Over the table of a food printer runs an aluminium beam, 20 wide, 40 high and 400 long, with open slots that would gather flour. This part covers its top and the upper slot of its right side, and hides a 2.5 mm motor lead lying in the top slot. Lengths count from the beam's near end. Another cover ends at 95 mm; behind the beam a steel rail with a cut edge runs on to 434. On the right side a slot, 10 mm below the top, takes M5 nuts, and two spacers, 16 across and 9 long, stand on it at 166 and 346. To the left, a tube clip begins 4.5 mm beyond the beam's left face. It gets wiped daily and bears nothing but the hand that does so. 100 a year.

Two faces at a right angle are all that is needed, so I bend one strip. White ABS, 2 mm thick, is cut on a router, since a laser would melt its edge and drive off toxic fumes, and folded hot over a form with a 2 mm inner radius. At 100 a year that needs only a simple form, and the colour goes right through.

The roof lies on the beam and closes the slot with the motor lead in it. It is 32 wide: 11 to the skirt's outer face, 20 over the beam and 1 beyond, which leaves 3.5 mm to the tube clip.

The skirt hangs 22 mm from the roof's top, enough to cover the spacers. Two 5.5 mm holes, 12 mm below the top, take the M5 screws.

The length is 341 mm, from 100 to 441. That leaves 5 mm to the other cover and reaches 7 mm past the rail's cut end.

The model, in OpenSCAD:

```openscad
// Beam cover. Roof and skirt over the beam; the scan motor's lead runs in the slot under the roof.
// The origin is the outer corner at the cover's near end, 100 from the beam's near end.
// WHITE_Y and WHITE_BOLT_Y read 16 less than lengths from the beam's near end.

$fn = 96;
eps = 0.01;

CELL = 20;
CLEAR_5 = 5.5;  // clearance hole
WHITE_X = [29, 61];
WHITE_Y = [84, 425];
WHITE_T = 2;
WHITE_SKIRT = 22;
WHITE_BEND = 2;
WHITE_BOLT_Y = [150, 330];

WHITE_W = WHITE_X[1] - WHITE_X[0];
WHITE_L = WHITE_Y[1] - WHITE_Y[0];
WHITE_HOLES = [for (y = WHITE_BOLT_Y) [y - WHITE_Y[0], -WHITE_T - CELL / 2]];

// A rectangle left of and below the origin, with its upper right corner rounded.
module rounded(w, h, r) {
    hull() {
        translate([-r, -r]) circle(r);
        translate([-w, -h]) square([w - r, h]);
        translate([-w, -h]) square([w, h - r]);
    }
}

// Sheet of thickness t, folded at the origin into a roof w wide and a skirt h high, with inner radius r.
module folded(w, h, t, r, length) {
    translate([0, length, 0])
        rotate([90, 0, 0])
            linear_extrude(length)
                difference() {
                    rounded(w, h, r + t);
                    translate([-t, -t]) rounded(w, h, r);
                }
}

difference() {
    folded(WHITE_W, WHITE_SKIRT, WHITE_T, WHITE_BEND, WHITE_L);
    for (hole = WHITE_HOLES)
        translate([eps, hole[0], hole[1]])
            rotate([0, -90, 0])
                cylinder(d = CLEAR_5, h = WHITE_T + 2 * eps);
}
```
